Needed: a removable closure for the wire channel on the flat side of an L-shaped stabiliser arm, 1,000 a year. Coordinates are x along the roll axis and y away from it.

- The channel is 3.6 mm wide. Its centre runs along x = 39.9, through a 55 mm radius, then along y = 80.8.
- The arm's outer edges are x = 47 and y = 84.5, joined by a 57 mm radius. Its inner edge on the first leg is x = 36.5.
- Wires dive to the motors through windows that reach y = 19 on one leg and x = -35 on the other. These stay open.
- A threaded M3 hole at x = 39.5, y = 30 takes a thumbscrew. Beside it the channel widens to x = 43.4, from y = 24.5 to 35.5, so that the wires pass the screw.
- A stop screw's head passes through a notch in the arm from y = 28.5 to 48, outside x = 44.4.
- The arm's seat for the cover is 0.91 mm deep, with 0.15 mm of play at the inner edge and both ends. From y = 26.6 to 33.4 it is open to the arm's inner edge.
- The cover must lie flush and come off by hand. It carries no load beyond handling.

The channel lies in one plane, so a flat curved strip closes it without bending. I cut it from 0.81 mm (0.032 inch) 5052 sheet, which stays flat over the long curve and sinks into a shallow seat. With 0.1 mm tape under it, it fills the 0.91 mm seat and lies flush; a sheet as thick as the seat is deep would stand 0.1 mm proud on its tape.

Its inner edge laps the channel by 0.6 mm, all that the narrow side needs. Its outer edge follows the arm's own edge and 57 mm bend, which gives a wider band for double-sided tape. The strip is 9.5 mm wide on the first leg and 6.1 mm on the second.

It starts at y = 20 and ends at x = -34, just clear of both wire windows. A 3.4 mm hole takes the thumbscrew; a rounded eye around it keeps 1.3 mm of metal where the hole comes near the edge. A cut-out from x = 44.2 outward lets the stop's head pass and leaves 6.7 mm of strip, but only 4.3 mm of metal across the thumbscrew's hole: 1.3 mm inside it and 3 mm outside. That is enough for handling.

The part in FreeCAD (millimetres):

```python
"""Wire cover."""

import FreeCAD as App
import Part
from FreeCAD import Vector

CLEAR = {2: 2.3, 2.5: 2.8, 3: 3.4, 4: 4.5, 5: 5.5}
ROLL_STOP, ROLL_NOTCH = (17, 65.5, 44.8), (28.5, 48)
SHEET = 0.81                                              # with 0.1 tape under it, it fills the arm's 0.91 seat
ROLL_END = (36.5, 47)
TILT_END = (68.5, 84.5)
TILT_X = -54
OUTER_BEND = 57
WIRE_WAY = (39.9, 80.8, 55, 3.6, 6)                       # x and y of the two legs, bend radius, width, depth
WINDOW_L = 20
COVER_KNOB = (39.5, 30)


def round_corners(plate, corners, radius):
    """Round the upright edges of the plate that stand at the corners."""
    middles = [Vector(x, y, SHEET / 2) for x, y in corners]
    edges = [e for e in plate.Edges if any(e.CenterOfMass.distanceToPoint(m) < 0.01 for m in middles)]
    return plate.makeFillet(radius, edges)


def span(x0, x1, y0, y1, radius=0):
    plate = Part.makeBox(x1 - x0, y1 - y0, SHEET, Vector(x0, y0, 0))
    if radius:
        plate = round_corners(plate, [(x0, y0), (x1, y0), (x1, y1), (x0, y1)], radius)
    return plate


def bend(x, r, radius, x_from, r_from):
    """All that lies inside a quarter bend between the lines x and r."""
    return round_corners(span(x_from, x, r_from, r), [(x, r)], radius)


def wire_cover():
    x, r, radius, width, _ = WIRE_WAY
    inner = width / 2 + 0.6
    cover = bend(ROLL_END[1], TILT_END[1], OUTER_BEND, TILT_X + WINDOW_L, WINDOW_L)
    cover = cover.cut(bend(x - inner, r - inner, radius - inner, -80, 0))
    cover = round_corners(cover, [(TILT_X + WINDOW_L, r - inner), (x - inner, WINDOW_L)], 1.7)
    knob = Vector(*COVER_KNOB, 0)
    cover = cover.fuse(Part.makeCylinder(CLEAR[3] / 2 + 1.3, SHEET, knob)).removeSplitter()
    cover = cover.cut(Part.makeCylinder(CLEAR[3] / 2, SHEET, knob))
    return cover.cut(span(ROLL_STOP[2] - 0.6, 60, *ROLL_NOTCH, 1.2))


result = wire_cover()
Part.show(result)
```
